Background: a 6 mm hitch plate hangs below the rear cross rail of a small tracked machine, and a winch line may pull on it. The plate needs a backing member down its inner face.

Requirements:
- The rail is 38 mm round tube lying across the machine; take its axis as datum.
- The plate stands upright, along the machine. Its front edge runs from 6 mm ahead and 23 mm below the datum to 32 mm ahead and 157 mm below.
- The member is welded to the rail and along the plate near that edge.
- The winch pulls 1.5 kN rearward at a hole 103 mm below the datum. The member should carry this alone.
- The ground is 345 mm below the datum. Stay 130 mm clear of it.
- Mud and stones; 600 a year.

The pull bends the member where it leaves the rail, 84 mm above the hole: 1.5 kN × 84 mm = 126 N m. A round tube of 30 × 2 mm has a section of 1,155 mm³, so the stress is 109 MPa, well inside S355. Tube also resists a line that pulls sideways, which a flat bar on the plate would not.

It leans 8° forward on its way down, so it follows the plate's front edge and leaves the area round the hitch hole free. The top is notched for the 38 mm rail. The lower end is cut square 197 mm along from the rail's axis, 150 mm above the ground.

It is straight, so a saw and a notching cut are all the work it needs before welding.

CAD program (build123d, mm):

```python
"""Rear leg. The origin is on the rail's axis; x runs along the rail, and z down the leg, which is drawn without its lean."""

import math
from typing import NamedTuple
from build123d import *

CUT = Mode.SUBTRACT
TUBE_D = 38
TUBE_WALL = 2
RAIL_Z = 345
REAR_X = 600
LEG_D = 30
LEG_END = (572, 150)


def rounded(corners, radii, closed):
    """A wire through the corners, each rounded by its radius."""
    stations = []
    for k, (at, r) in enumerate(zip(corners, radii)):
        if not r or not closed and k in (0, len(corners) - 1):
            stations.append([at])
            continue
        back, ahead = (corners[k - 1] - at).normalized(), (corners[(k + 1) % len(corners)] - at).normalized()
        half = math.acos(back.dot(ahead)) / 2
        reach = r / math.tan(half)
        stations.append([at + back * reach, at + (back + ahead).normalized() * (r / math.sin(half) - r), at + ahead * reach])
    edges = []
    for k, here in enumerate(stations):
        if len(here) == 3:
            edges.append(Edge.make_three_point_arc(*here))
        after = stations[(k + 1) % len(stations)][0]
        if (closed or k < len(stations) - 1) and (after - here[-1]).length > 1e-6:
            edges.append(Edge.make_line(here[-1], after))
    return Wire(edges)


def rod(a, b, d, mode=Mode.ADD):
    way = Vector(b) - Vector(a)
    add(Solid.make_cylinder(d / 2, way.length, Plane(a, z_dir=way)), mode=mode)


class Tube(NamedTuple):
    """A straight or bent tube. Its path runs from node to node; it stops short of the end nodes, and is notched there for the tubes (node, axis, diameter) that it meets."""
    d: float
    wall: float
    path: list
    radius: float = 0
    short: tuple = (0, 0)
    notches: list = []

    def points(self):
        p = [Vector(c) for c in self.path]
        return [p[0] + (p[1] - p[0]).normalized() * self.short[0], *p[1:-1], p[-1] + (p[-2] - p[-1]).normalized() * self.short[1]]


X = Vector(1, 0, 0)
LEG = Tube(LEG_D, TUBE_WALL, [(0, 0, 0), (0, 0, math.dist((REAR_X, RAIL_Z), LEG_END))], 0, (11, 0), [((0, 0, 0), X, TUBE_D)])
tube = LEG

points = tube.points()
with BuildPart() as piece:
    with BuildSketch(Plane(points[0], z_dir=points[1] - points[0])):
        Circle(tube.d / 2)
        if tube.wall:
            Circle(tube.d / 2 - tube.wall, mode=CUT)
    sweep(path=rounded(points, [tube.radius] * len(points), False))
    for node, axis, d in tube.notches:
        reach = Vector(axis).normalized() * 1.6 * tube.d
        rod(Vector(node) - reach, Vector(node) + reach, d, CUT)

result = piece.part
```
